The carriage joins a guide block, a ball nut and the customer's load. Datum: block's top z = 0, block's centre x = y = 0.

- Block: 27 wide, datum side y = +13.5, M3 threads 3.5 deep on a 20 square. Fixed base walls end at z = −1.5.
- Nut: 28 × 35 cylinder on an axis at z = 16, from x = −13.25 to 21.75. It must float 0.2 all round until clamped. Keyway (x = 4.25) and grease hole (x = −7.75) face +y; they need an M5 set screw and an M6 nipple. A 16 mm screw passes through.
- Clamp ring on the nut's +x end: 27.6 across, 4 thick, ears of 3.5 radius at y = ±16.5, M3 × 10 screws.
- Load: M4 on a 30 square at z = 31.5; M4 pairs 40 apart on both sides, 4.5 lower.
- Stops strike at x = ±29.25.

It carries 30 kg and 590 N along x. 1,200 a year.

The nut's room dominates: a 28.4 mm bore, 42.5 mm deep from the +x end, in a block 58.5 × 42 × 31.5 mm. It leaves 1.8 mm of wall below and 1.3 mm above. The nut seats on the bore's floor, which squares it, and an 18 mm passage lets the screw through.

Two ribs 1 mm high straddle the block. The rear one squares the carriage to it, and the front one stands 0.2 mm off. The block's screws go in from the top through 6.5 mm holes, onto a 3 mm floor. They end up under the nut, so they need low button heads; a cap head would foul it.

The clamp ring's counterbores are 1 mm deeper than the nut's end, so its ears never bottom and the screws always press on the nut.

I mill it from 6061-T6 bar, working from five sides. The side holes are drilled and tapped before the bore thins the walls. Black anodising is masked at the fits.

CAD program (FreeCAD, mm):

```python
"""Carriage, built on the brief's datum.

TOP_Z, LOAD_Z, AXIS_Z, FLOOR_Z and CARRIAGE_Z are heights above the stage's underside, 25 below that datum. The keeper is the clamp ring.
"""

import FreeCAD as App
import Part
from FreeCAD import Vector

WIDTH = 42
TOP_Z = 55.5                    # top of the two stops
LOAD_Z = TOP_Z + 1              # the carriage's top: a long load plate passes over both
AXIS_Z = 41
CARRIAGE_L = 58.5
EDGE = 0.3                      # broken edges and hole mouths
CORNER_R = 0.5
M3 = 3
M3_CORE = 2.5
M3_CLEAR = 3.4
M4 = 4
M4_CORE = 3.3
M5 = 5
M6 = 6
FLOOR_Z = 12
SHOULDER_PLAY = 0.2                         # the guide block lies on the rear rib; the front one stands this far off
SEAT_Y = -SHOULDER_PLAY / 2                 # middle of the block's seat
BLOCK_W = 27
BLOCK_TOP = 13
BLOCK_HOLES = 20
CARRIAGE_Z = FLOOR_Z + BLOCK_TOP
CARRIAGE_H = LOAD_Z - CARRIAGE_Z
BORE_Z = AXIS_Z - CARRIAGE_Z
LOAD_HOLES, LOAD_THREAD, LOAD_DRILL = 30, 6, 8.5    # depths
SIDE_HOLES, SIDE_HOLE_DROP = 40, 4.5
ACCESS_D, ACCESS_FLOOR = 6.5, 3             # the screws' heads lie under the nut
RIB_L, RIB_SPAN, RIB_H = 36, 33, 1          # two ribs under the sole; the rear one squares the carriage to the block
RIB_GAP = BLOCK_W + SHOULDER_PLAY
PASSAGE_D = 18
KEEPER_Y, KEEPER_SINK_D = 16.5, 7.4
KEEPER_THREAD, KEEPER_DRILL = 7.5, 9.5
KEEPER_T = 4
KEEPER_RECESS = 3.5
EAR_GAP = 1                                 # under the ears, so that the screws press on the nut at any tolerance
NUT_D, NUT_L = 28, 35
NUT_FLOAT = 0.2                             # all round the nut in the carriage: the screw centres it before the keeper clamps it
GREASE_Z = 5.5
NUT_ROOM_D = NUT_D + 2 * NUT_FLOAT
NUT_ROOM_L = KEEPER_RECESS + KEEPER_T + NUT_L
KEEPER_SINK = KEEPER_RECESS + KEEPER_T + EAR_GAP
NUT_FLOOR = CARRIAGE_L / 2 - NUT_ROOM_L     # this and the next two from the carriage's middle
KEY_X, NIPPLE_X = NUT_FLOOR + NUT_L / 2, NUT_FLOOR + GREASE_Z


def square(side):
    """The four corners of a hole square."""
    return [(u * side / 2, v * side / 2) for u, v in ((-1, -1), (1, -1), (1, 1), (-1, 1))]


def placed(room, way, points):
    """Copies of a hole's room with their mouths at the points, looking along way."""
    turn = App.Rotation(Vector(0, 0, 1), way)
    return [room.transformed(App.Placement(Vector(*p), turn).toMatrix()) for p in points]


def hole(*steps, mouth=EDGE, point=False):
    """The room of a stepped hole under z = 0: (diameter, depth) from the mouth down, with a drill's point or a flat floor."""
    radius = steps[0][0] / 2
    outline, top = [(0, 0), (radius + mouth, 0)], mouth
    for d, depth in steps:
        outline += [(d / 2, -top), (d / 2, -depth)]
        top = depth
    outline.append((0, -top - point * 0.182 * steps[-1][0]))
    corners = [Vector(0, -r, z) for r, z in dict.fromkeys(outline)]     # the seam runs along -y
    profile = Part.Face(Part.makePolygon(corners + corners[:1]))
    return profile.revolve(Vector(0, 0, 0), Vector(0, 0, 1), 360)


carriage = Part.makeBox(CARRIAGE_L, WIDTH, CARRIAGE_H, Vector(-CARRIAGE_L / 2, -WIDTH / 2, 0))
carriage = carriage.makeFillet(CORNER_R, [e for e in carriage.Edges if e.BoundBox.ZLength > CARRIAGE_H / 2])
carriage = carriage.makeChamfer(EDGE, [e for e in carriage.Edges if e.BoundBox.ZLength < CARRIAGE_H / 2])

# the MGN12H block lies between these ribs
ribs = Part.makeBox(RIB_L, RIB_SPAN, RIB_H, Vector(-RIB_L / 2, -RIB_SPAN / 2, -RIB_H))
seat = Part.makeBox(RIB_L + 2, RIB_GAP, RIB_H + 2, Vector(-RIB_L / 2 - 1, SEAT_Y - RIB_GAP / 2, -RIB_H - 1))
carriage = carriage.fuse(ribs.cut(seat)).removeSplitter()
carriage = carriage.makeChamfer(EDGE, [
    e for e in carriage.Edges
    if e.CenterOfMass.z < -0.9 * RIB_H and e.Length > RIB_L / 2 and abs(e.CenterOfMass.y) < RIB_SPAN / 2 - 1
])

# room of the cylindrical 1605 nut, which seats on its floor
nut_room = hole((NUT_ROOM_D, NUT_ROOM_L), (PASSAGE_D, CARRIAGE_L))
carriage = carriage.cut(placed(nut_room, Vector(1, 0, 0), [(CARRIAGE_L / 2, 0, BORE_Z)]))

for x, d in ((KEY_X, M5), (NIPPLE_X, M6)):          # key screw and grease nipple
    room = hole((d, (WIDTH - NUT_ROOM_D) / 2 + 0.5))
    carriage = carriage.cut(placed(room, Vector(0, 1, 0), [(x, WIDTH / 2, BORE_Z)]))

# the keeper's ears lie in these
sink = hole((KEEPER_SINK_D, KEEPER_SINK), (M3, KEEPER_SINK + KEEPER_THREAD), (M3_CORE, KEEPER_SINK + KEEPER_DRILL), mouth=0, point=True)
sink = placed(sink, Vector(1, 0, 0), [(CARRIAGE_L / 2, KEEPER_Y, BORE_Z)])[0]
carriage = carriage.cut([sink, sink.rotated(Vector(0, 0, BORE_Z), Vector(1, 0, 0), 180)])

# MGN12H hole square
access = hole((ACCESS_D, CARRIAGE_H - ACCESS_FLOOR), (M3_CLEAR, CARRIAGE_H))
carriage = carriage.cut(placed(access, Vector(0, 0, 1), [(x, y, CARRIAGE_H) for x, y in square(BLOCK_HOLES)]))

tapped = hole((M4, LOAD_THREAD), (M4_CORE, LOAD_DRILL), point=True)
carriage = carriage.cut(placed(tapped, Vector(0, 0, 1), [(x, y, CARRIAGE_H) for x, y in square(LOAD_HOLES)]))
for side in (-1, 1):
    points = [(x, side * WIDTH / 2, CARRIAGE_H - SIDE_HOLE_DROP) for x in (-SIDE_HOLES / 2, SIDE_HOLES / 2)]
    carriage = carriage.cut(placed(tapped, Vector(0, side, 0), points))

result = carriage
Part.show(result)
```
